- Holds a robot's backup cell and its small circuit board, and pulls out of the rear panel so that the cell can be changed.
- Datum: the panel's outer face and the middle of the opening's lower edge.
- Opening: 68 mm wide, 28 mm high. M3 threads in the panel 39.5 mm to each side, 18 mm up.
- Free depth behind the panel's face: 75 mm.
- Board: 40 × 64 mm, its long side across, with M3 standoffs 30 mm apart in depth and 54 mm across; its middle lies 46 mm behind the face.
- Cell: Ø14.4 × 50 mm, lying across, in a clip held by one M3 screw 14 mm behind the face. Clip and cell are 22.2 mm high.
- Load: under 100 g, standing still. Dry room.
- 400 a year.

One bent sheet does this: a floor that carries the parts and a face that closes the opening but for narrow slits, 2 mm under the floor and 1 mm at each side below the ears. No finger passes them, and the room is dry. I cut it from 2 mm DC01 by laser, fold it once and zinc it.

The floor is 66 mm wide, 1 mm clear on each side, and sits 2 mm above the opening's edge. That leaves 26 mm of height, and cell and clip on the 2 mm floor take 24.2. The face widens to 88 mm so that its ears reach the two panel screws. The ears begin 7 mm up, clear of the bend, whose outer radius is 4 mm.

Five Ø4.2 holes take pressed-in standoffs and a clinch nut, so no loose nuts can fall into the machine when the cell is changed.

The model, in OpenSCAD:

```openscad
/*
Battery drawer.

z = 0 is the floor's underside, 2 above the opening's lower edge. The panel's outer face is at x = 133, and +x points out of the robot.
DRAWER_SPOTS gives its heights from the robot's underside, as DRAWER_Z does for the floor.
*/

$fn = 96;
eps = 0.01;

CLEAR_3 = 3.4;
CLINCH_HOLE_3 = 4.2;

function grid(xs, half) = [for (x = xs, y = [-half, half]) [x, y]];

BASE_REAR = 130;
SHEET_T = 2;
REAR_T = 3;
DRAWER_SPOTS = grid([47], 39.5);
STANDOFF_HOLE = 4.2;
DRAWER_Z = 31;
DRAWER_X = [66, BASE_REAR + REAR_T];
DRAWER_HALF = 33;
DRAWER_BEND = 2;
DRAWER_FACE_Z = [7, 30];
DRAWER_FACE_HALF = 44;
BATTERY_BOARD_AT = [87, 0];
BATTERY_BOARD_SPOTS = grid([-15, 15], 27);
CELL_AT = [119, 0];
DRAWER_STANDOFF_SPOTS = [for (spot = BATTERY_BOARD_SPOTS) BATTERY_BOARD_AT + spot];
PLATE_CORNER = 3;

front = DRAWER_X[0];
rear = DRAWER_X[1];
low = DRAWER_FACE_Z[0];
high = DRAWER_FACE_Z[1];

function arc(centre, r, from, to, steps = 24) =
    [for (i = [0:steps]) let (a = from + (to - from) * i / steps) centre + r * [cos(a), sin(a)]];

module oblong(half, span, corner) {
    hull()
        for (x = [-half + corner, half - corner], y = [span[0] + corner, span[1] - corner])
            translate([x, y]) circle(corner);
}

module bore(d, low, high, spots = [[0, 0]]) {
    for (spot = spots)
        translate([spot[0], spot[1], low - eps])
            cylinder(d = d, h = high - low + 2 * eps);
}

// A plane across x, seen from behind the robot: local y is up.
module rear_plane(x) {
    translate([x, 0, 0]) rotate([90, 0, 90]) children();
}

module section() {
    bend_at = [rear - DRAWER_BEND, SHEET_T + DRAWER_BEND];
    polygon(concat(
        [[front, 0]],
        arc(bend_at, DRAWER_BEND + SHEET_T, -90, 0),
        [[rear + SHEET_T, high], [rear, high]],
        arc(bend_at, DRAWER_BEND, 0, -90),
        [[front, SHEET_T]]
    ));
}

difference() {
    union() {
        rotate([90, 0, 0])
            linear_extrude(2 * DRAWER_HALF, center = true) section();
        rear_plane(rear)
            linear_extrude(SHEET_T) oblong(DRAWER_FACE_HALF, [low, high], PLATE_CORNER);
    }
    bore(STANDOFF_HOLE, 0, SHEET_T, DRAWER_STANDOFF_SPOTS);
    bore(CLINCH_HOLE_3, 0, SHEET_T, [CELL_AT]);
    rear_plane(rear)
        bore(CLEAR_3, 0, SHEET_T, [for (spot = DRAWER_SPOTS) [spot[1], spot[0] - DRAWER_Z]]);
}
```
